- Two of these per valve, 6,000 a year, keep a butterfly valve's disc in the middle of its body along the stem.
- Stem: 17.95 mm, passes through the part.
- Disc hub: 28 mm across, its ends 45.5 mm either side of the pipe's axis.
- Stem bushes: PTFE-lined flanges, 26 mm outside, their faces 54.5 mm either side of the pipe's axis.
- End play of the disc: 0.2 mm in all. The seat centres the disc as it shuts.
- Seat: its rear face passes 14 mm from the stem's axis, beside the part.
- Load: pressure under the stem pushes it upwards, 2.4 MPa × 253 mm² = 607 N in the shell test.
- Motion: 90° a stroke, wet with water, steam or oil up to 200 °C. Disc and body are of 316 stainless steel.

Thickness is what this part is for. Between the bush flanges there are 109 mm and the hub takes 91, so each washer is (109 − 91 − 0.2) / 2 = 8.9 mm. Both faces are ground, because any error goes straight into the disc's play, and a rough face would wear the PTFE.

The outside is 24.5 mm, which stays within the bush's flange and passes the seat with 1.75 mm to spare. A washer as wide as the hub would touch the seat. The bore of 18.25 mm is 0.3 mm larger than the stem, so the washer slips on freely.

The ring that remains has 210 mm², so 607 N presses on the lining with only 2.9 MPa.

I turn it from 316 bar. It grows with the disc and body when hot, so the play stays.

CAD program (build123d, mm):

```python
"""Thrust washer. z runs along the stem, away from the disc; z = 0 is the face on the hub's end, 45.5 from the pipe's axis."""

from build123d import *

CUT = Mode.SUBTRACT
CENTRE = [(0, 0)]
HUB_L = 91
BUSH_WALL = 1
BUSH_Z = 55.5
THRUST_BORE, THRUST_D, DISC_FLOAT = 18.25, 24.5, 0.2  # two washers leave the disc this end play between the bushes' flanges; the seat centres it
THRUST_T = BUSH_Z - BUSH_WALL - (HUB_L + DISC_FLOAT) / 2


def level(z, x=0, y=0):
    return Plane((x, y, z), (1, 0, 0), (0, 0, 1))


def rounds(plane, places, d, length, mode=Mode.ADD):
    with BuildSketch(plane) as circles:
        with Locations(*places):
            Circle(d / 2)
    extrude(circles.sketch, length, mode=mode)


def holes(plane, places, d, depth):
    rounds(plane, places, d, -depth, CUT)


bore = THRUST_BORE
d = THRUST_D
length = THRUST_T

with BuildPart() as ring:
    rounds(Plane.XY, CENTRE, d, length)
    holes(level(length), CENTRE, bore, length)

result = ring.part
```
